Closing the rear of a servo motor, this piece carries the rear bearing and the encoder. z = 0 is the housing's rear face, with z positive toward the shaft tip.

- Housing: 127 × 130 outside, with flats 85 wide and the corners recessed for the motor's mounting bolts; bore 121 H7, 6 deep; O-ring of 1.5 mm cord.
- Bearing 20 × 47 × 14, front face at z = 6, 600 N radial. It must slide as the frame outgrows the shaft by 0.1 mm, pushed by a 129 N wave spring 2 mm high. The outer ring must not creep.
- Shaft behind the bearing: 20 across to z = −9, then 11.
- M5 tie bolts at (33, 58.5) and each quarter turn; 5 mm dowel at (33, −58.5).
- Encoder base at z = −13: cover bored 72 H7, 6 deep, M4 screws on a 91 circle at 34°, 154°, 274°; spacer 64.8 across, M3 screws on a 58 circle at 20°, 150°, 270°, and a 1.9 mm peg at radius 30.5, −10°.
- Windings begin at z = 6.5.
- IP65; 20,000 a year.

Two sets of registers face opposite ways on a thin, ribbed body, so I die-cast it in A380. The spigot and bearing seat are turned together. The encoder's registers follow in a second chucking, held on that spigot.

The seat is 47.02 mm, so the outer ring slides under the spring. An aluminium seat opens further when warm, about 0.04 mm at 80 K. An O-ring in a 49.5 mm groove therefore stops the ring turning. It is too soft to centre it: under 600 N the ring lies against the seat, about 0.03 mm off the axis when warm.

The tie bolts pull through a 3 mm plate. It stands 1 mm off the housing except on a land, which has a boss under each bolt, so the clamp force runs straight into the housing.

The encoder's base is an octagon, hollow from the motor's side and ribbed from hub to rim. One short ring serves both encoder fits: its outside centres the cover and carries the O-ring, and its 65 mm bore centres the spacer. A small blind hole takes the spacer's peg.

CAD program (build123d, mm):

```python
"""Rear bracket."""

from math import cos, radians, sin, sqrt, tan
from build123d import *

FLANGE_CORNERS = 165
STOCK = 0.5  # machining stock on die castings
DRAFT, BLEND = 1.5, 0.6  # on castings and mouldings
LEAD = 0.5  # lead-in chamfers
SPIGOT_PLAY = 0.01
COVER_PLAY = 0.08  # off the diameter of the cover's spigot: e8 in the cover's H7 bore
PITCH = {3: 0.5, 4: 0.7, 5: 0.8}
CLEAR = {3: 3.4, 4: 4.5, 5: 5.5}
PLAIN_WASHER = (9, 4.3, 0.8)
SPRING_WASHER = (7.6, 4.1, 0.9)
HOUSING_W, HOUSING_H, BAND, RECESS_R = 127, 130, 85, 9
REAR_REGISTER = 121
TIE_A, TIE_B = 33, 58.5
TIES = [(TIE_A, TIE_B), (-TIE_B, TIE_A), (-TIE_A, -TIE_B), (TIE_B, -TIE_A)]
VOIDS = TIES + [(-x, y) for x, y in TIES]  # and their mirror images: the land has a boss at all eight
DOWEL_AT = (TIE_A, -TIE_B)
DOWEL_D = 5
DOWEL_HOLE = DOWEL_D - 0.02
LAND_D, LAND_FLAT, LAND_BOSS_D = 125.2, 46, 8.4  # what bears on the housing's ends
SPIGOT_L, SPIGOT_WALL = 5.5, 3.2
GLAND_W = 2
GLAND_DEPTH = 1.15
GLAND_FROM = 1.8
RIB_T = 3
REAR_GAP, REAR_PLATE = 1, 3
BASE_DEPTH = 13  # the encoder's base
REAR_BEARING, REAR_BEARING_TOP = (20, 47, 14), 6
REAR_SEAT_D = REAR_BEARING[1] + 0.02  # G6: the outer ring floats
CREEP_GLAND_D, CREEP_GLAND_AT = 49.5, -1  # an O-ring keeps the outer ring from creeping in the warm seat
SPRING_ROOM, SHAFT_HOLE_D = 2, 22
COVER_SPIGOT_D, COVER_SPIGOT_L, SPACER_SEAT_D = 72, 5, 65
OCTAGON_FLATS = 80
OCTAGON_CORNERS = 93
EAR_PCD, EAR_FIRST, EAR_D, EAR_T = 91, 34, 9, 2.5
BOARD_T = 1.6
SPACER_H = 14.5
BOARD_PCD = 58
SPACER_KEY_HOLE = (2.1, 2)


def polar(r, angle):
    return r * cos(radians(angle)), r * sin(radians(angle))


def slope(depth, angle=DRAFT):
    return abs(depth) * tan(radians(angle))


EARS = [polar(EAR_PCD / 2, EAR_FIRST + 120 * k) for k in range(3)]
BOARD_SCREWS = [polar(BOARD_PCD / 2, a) for a in (20, 150, 270)]  # uneven, so that spacer and board fit one way only
BOARD_PEGS = [polar(BOARD_PCD / 2 + 1.5, a) for a in (-10, 190)]
SPACER_KEY = BOARD_PEGS[0]  # a peg under the spacer clocks it to the bracket


def outline(corners, plane=Plane.XY):
    """A closed outline through (x, y) or (x, y, corner radius)."""
    with BuildSketch(plane) as sketch:
        with BuildLine():
            Polyline(*[c[:2] for c in corners], close=True)
        make_face()
        for x, y, r in (c for c in corners if len(c) > 2):
            fillet(sketch.vertices().sort_by_distance((x, y, 0))[0], r)
    return sketch.sketch


def section(corners):
    """A half section (radius, z) to revolve about z."""
    return outline(corners, Plane.XZ)


def body_corners(w, h, band, edge_r):
    """The frame's cross: four flats, and a recess at each corner for the mounting bolts."""
    quarter = [(w / 2, band / 2, edge_r), (band / 2, band / 2, RECESS_R), (band / 2, h / 2, edge_r)]
    return mirrored(quarter)


def mirrored(quarter):
    half = quarter + [(-x, y, *r) for x, y, *r in quarter[::-1]]
    return half + [(-x, -y, *r) for x, y, *r in half]


def land(z):
    with BuildSketch(Plane.XY.offset(z)) as sketch:
        Circle(LAND_D / 2)
        RectangleRounded(LAND_FLAT, HOUSING_H - 1.2, 1)
        with Locations(*VOIDS):
            Circle(LAND_BOSS_D / 2)
        with Locations(*[(0.93 * x, 0.93 * y) for x, y in VOIDS]):
            Circle(LAND_BOSS_D / 2 + 1)
    return sketch.sketch


def octagon(z, grow=0):
    flat = OCTAGON_FLATS / 2 + grow
    end = (OCTAGON_CORNERS / 2 + grow) * sqrt(2) - flat
    return outline(mirrored([(flat, end, 3), (end, flat, 3)]), Plane.XY.offset(z))


def ears(z, grow=0):
    with BuildSketch(Plane.XY.offset(z)) as sketch:
        with PolarLocations(EAR_PCD / 2 - 3, len(EARS), EAR_FIRST):
            SlotCenterToCenter(6, EAR_D + 2 * grow)
    return sketch.sketch


def gland(d, z, way, play=SPIGOT_PLAY):
    """A spigot's outside from its shoulder at z, with the O-ring's groove."""
    r, near, far = (d - play) / 2, z + way * GLAND_FROM, z + way * (GLAND_FROM + GLAND_W)
    return [(r, z), (r, near), (d / 2 - GLAND_DEPTH, near), (d / 2 - GLAND_DEPTH, far), (r, far)]


def cone(d, length, draft=DRAFT):
    """Half section of a boss or core pin from z = 0, which narrows along its length."""
    return section([(0, 0), (d / 2, 0), (d / 2 - slope(length, draft), length), (0, length)])


def post(d, length, draft=DRAFT):
    with BuildPart() as part:
        revolve(cone(d, length, draft), Axis.Z)
    return part.part


def tap_depths(d, engaged):
    """Depth of the thread and of the drilled hole for a screw that goes in so far."""
    return engaged + 1.6 * PITCH[d], engaged + 3.3 * PITCH[d]


def tapped(d, engaged):
    """A blind tapped hole down from z = 0, ending in the point of a 140 degree drill."""
    (thread, hole), core = tap_depths(d, engaged), (d - PITCH[d]) / 2
    with BuildPart() as part:
        revolve(section([(0, 0), (d / 2, 0), (d / 2, -thread), (core, -thread), (core, -hole), (0, -hole - slope(core, 20))]), Axis.Z)
    return part.part


def blind(d, depth):
    """A drilled hole down from z = 0, with the point of a 140 degree drill."""
    with BuildPart() as part:
        revolve(section([(0, 0), (d / 2, 0), (d / 2, -depth), (0, -depth - slope(d / 2, 20))]), Axis.Z)
    return part.part


def facing(z, down=False):
    return Plane((0, 0, z), x_dir=(1, 0, 0), z_dir=(0, 0, -1 if down else 1))


def at(points, z, down=False):
    return [Location((x, y, z), (180 * down, 0, 0)) for x, y in points]


SPRING_FLOOR = REAR_BEARING_TOP - REAR_BEARING[2] - SPRING_ROOM
COVER_SCREW_L, BOARD_SCREW_L = 12, 25
COVER_ENGAGED = COVER_SCREW_L - EAR_T - PLAIN_WASHER[2] - SPRING_WASHER[2]
BOARD_ENGAGED = BOARD_SCREW_L - SPACER_H - BOARD_T
REAR_SEAT_CUT = [(REAR_SEAT_D / 2 + LEAD, REAR_BEARING_TOP), (REAR_SEAT_D / 2, REAR_BEARING_TOP - LEAD), (REAR_SEAT_D / 2, SPRING_FLOOR),
                 (SHAFT_HOLE_D / 2, SPRING_FLOOR), (SHAFT_HOLE_D / 2, -BASE_DEPTH)]
SPACER_SEAT_CUT = [(SPACER_SEAT_D / 2 + 0.3, -BASE_DEPTH - COVER_SPIGOT_L), (SPACER_SEAT_D / 2, 0.3 - BASE_DEPTH - COVER_SPIGOT_L), (SPACER_SEAT_D / 2, -BASE_DEPTH), (SHAFT_HOLE_D / 2, -BASE_DEPTH)]


def base_room():
    """The encoder's base is hollow from the motor's side."""
    with BuildPart() as part:
        with BuildSketch() as room:
            Rectangle(OCTAGON_FLATS - 6.6, OCTAGON_FLATS - 6.6)
            Circle(EAR_PCD / 2 - 4, mode=Mode.INTERSECT)
            fillet(room.vertices(), 4)
        extrude(amount=SPRING_FLOOR + 0.5, taper=3)
        fillet(part.edges().group_by(Axis.Z)[0], 1.2)
    return part.part


def cast_rear_bracket():
    ring, seat, nose, back = REAR_REGISTER / 2, REAR_BEARING[1] / 2, COVER_SPIGOT_D / 2, -REAR_GAP - REAR_PLATE
    base, room = -BASE_DEPTH - STOCK, OCTAGON_FLATS / 2 - 3.5
    with BuildPart() as part:
        extrude(outline(body_corners(HOUSING_W - 0.6, HOUSING_H - 0.6, BAND - 0.6, 1.5), facing(-REAR_GAP)), amount=REAR_PLATE, dir=(0, 0, -1), taper=DRAFT)
        fillet(part.edges().group_by(Axis.Z)[0], 0.6)
        extrude(land(-REAR_GAP), amount=REAR_GAP + STOCK, dir=(0, 0, 1))
        extrude(octagon(back, 0.25), amount=back - base, dir=(0, 0, -1), taper=DRAFT)
        extrude(ears(back, 0.25), amount=back - base, dir=(0, 0, -1), taper=DRAFT)
        fillet(part.faces().filter_by_position(Axis.Z, back - 0.01, back + 0.01)[0].inner_wires()[0].edges(), BLEND)
        revolve(section([(ring + 0.7, 0), (ring + 0.4, SPIGOT_L + STOCK), (0, SPIGOT_L + STOCK), (0, 0)]), Axis.Z)
        revolve(section([(0, 0), (ring - SPIGOT_WALL - 0.4, 0, 1.5), (ring - SPIGOT_WALL, SPIGOT_L + STOCK), (0, SPIGOT_L + STOCK)]), Axis.Z, mode=Mode.SUBTRACT)
        add(base_room(), mode=Mode.SUBTRACT)
        with Locations((0, 0, SPRING_FLOOR)):
            add(post(2 * seat + 8.4, REAR_BEARING_TOP + STOCK - SPRING_FLOOR))
        fillet(part.edges(Select.NEW), BLEND)
        revolve(section([(nose + 0.6, base), (nose + 0.4, base - COVER_SPIGOT_L), (SPACER_SEAT_D / 2 - 0.3, base - COVER_SPIGOT_L), (SPACER_SEAT_D / 2 - 0.6, base)]), Axis.Z)
        with BuildSketch(facing(SPRING_FLOOR)):  # ribs from the hub to the base's wall; the next set, from z = 0, runs on to the spigot
            with PolarLocations((seat + room) / 2 + 2, 4):
                Rectangle(room - seat, RIB_T + 0.6)
            with PolarLocations((seat + room) / 2 + 4, 4, 45):
                Rectangle(room - seat + 5, RIB_T + 0.6)
        extrude(amount=-SPRING_FLOOR, taper=2)
        fillet(part.edges(Select.NEW), BLEND)
        with BuildSketch(facing(0)):
            with PolarLocations((seat + ring) / 2, 8):
                Rectangle(ring - seat - 4, RIB_T + 0.6 - 2 * slope(SPRING_FLOOR, 2))
        extrude(amount=SPIGOT_L - 1.5, taper=2)
        with Locations(*at(BOARD_SCREWS, SPRING_FLOOR)):
            add(post(6.8, 11))
        revolve(section([(0, REAR_BEARING_TOP + STOCK), (seat - 0.2, REAR_BEARING_TOP + STOCK), (seat - 0.8, SPRING_FLOOR + STOCK, 0.8), (SHAFT_HOLE_D / 2 - 0.4, SPRING_FLOOR + STOCK),
                         (SHAFT_HOLE_D / 2 - 0.7, base), (0, base)]), Axis.Z, mode=Mode.SUBTRACT)
        with Locations(*at(EARS, base)):
            add(post(3, 8, 2), mode=Mode.SUBTRACT)
    return part.part


spigot, nose, out = gland(REAR_REGISTER, 0, 1), gland(COVER_SPIGOT_D, -BASE_DEPTH, -1, COVER_PLAY), FLANGE_CORNERS / 2
r, s, end = spigot[0][0], nose[0][0], -BASE_DEPTH - COVER_SPIGOT_L
with BuildPart() as part:
    add(cast_rear_bracket())
    revolve(section([(out, 0), *spigot, (r, SPIGOT_L - 1), (r - LEAD, SPIGOT_L), (45, SPIGOT_L), (45, REAR_BEARING_TOP), *REAR_SEAT_CUT, (0, -BASE_DEPTH), (0, 10), (out, 10)]), Axis.Z, mode=Mode.SUBTRACT)
    revolve(section([(out, -BASE_DEPTH), *nose, (s, end + 0.7), (s - 0.4, end), *SPACER_SEAT_CUT, (0, -BASE_DEPTH), (0, -25), (out, -25)]), Axis.Z, mode=Mode.SUBTRACT)
    with Locations((0, 0, CREEP_GLAND_AT)):
        Cylinder(CREEP_GLAND_D / 2, GLAND_W, mode=Mode.SUBTRACT)
    with Locations(*TIES):
        Hole(CLEAR[5] / 2, 6)
    with Locations(DOWEL_AT):
        Hole(DOWEL_HOLE / 2, 6)
    with Locations(*at(EARS, -BASE_DEPTH, down=True)):
        add(tapped(4, COVER_ENGAGED), mode=Mode.SUBTRACT)
    with Locations(*at(BOARD_SCREWS, -BASE_DEPTH, down=True)):
        add(tapped(3, BOARD_ENGAGED), mode=Mode.SUBTRACT)
    with Locations(*at([SPACER_KEY], -BASE_DEPTH, down=True)):
        add(blind(*SPACER_KEY_HOLE), mode=Mode.SUBTRACT)

result = part.part
```
